The wearer's only way to stop a powered hand is one button on the forearm case. It passes the finger's push to a small switch on the board inside.

Heights are from the top of the switch plunger, which is 1.5 mm across, needs 4 N and travels 0.25 mm. The lid has a 5.4 mm hole over it, with a stop face on the inside at 3.3 mm. A soft foam ring, 5 mm inside, 7 mm outside and 1.5 mm thick, goes under that face as seal and has to be squeezed by about a third. Outside, the hole opens into a dish about 7.5 mm wide, whose rim slopes from 6.6 down to 5.8 mm.

A sleeve or table edge that brushes the lid must not press it. It is fitted from inside. Sweat, 200 a year.

Everything here hangs on heights. The top is at 5.4 mm, about 0.5 mm below a flat face laid across the dish, so a table edge slides over it while a fingertip still reaches in.

A flange 7 mm across and 1 mm thick has its upper face at 2.3 mm. That leaves 1 mm to the stop face for the 1.5 mm foam ring, which is squeezed by a third. The ring seals the hole and takes up the tolerances, and the flange keeps the button from falling out.

The head is 5 mm across, 0.2 mm clear of the hole all round, with its edge bevelled. Below the flange a short cone narrows to a 2 mm foot that covers the plunger.

The piece is round and could be turned, but it is printed in PA12 face down, along with the case parts, and costs no set-up of its own.

The model, in build123d:

```python
"""Power button. Its foot rests on the switch plunger at z = 5.7, so a height from the plunger's top is z less 5.7."""

from build123d import *

CONTROLLER = (37, 55, 1)
CONTROLLER_Z = 2.8
BUTTON_D = 5
BUTTON_TOP = 11.1
BUTTON_FLANGE = 8
BUTTON_FLANGE_D = 7
SWITCH_HEIGHT = 1.9


def turned(profile):
    """A solid of revolution about z from (radius, z) corners."""
    with BuildPart() as part:
        with BuildSketch(Plane.XZ):
            Polygon(*profile, align=None)
        revolve(axis=Axis.Z)
    return part.part


foot, r, rim = CONTROLLER_Z + CONTROLLER[2] + SWITCH_HEIGHT, BUTTON_D / 2, BUTTON_FLANGE_D / 2

result = turned([(0, foot), (1, foot), (1.5, BUTTON_FLANGE - 1), (rim, BUTTON_FLANGE - 1), (rim, BUTTON_FLANGE), (r, BUTTON_FLANGE),
               (r, BUTTON_TOP - 0.3), (r - 0.3, BUTTON_TOP), (0, BUTTON_TOP)])
```
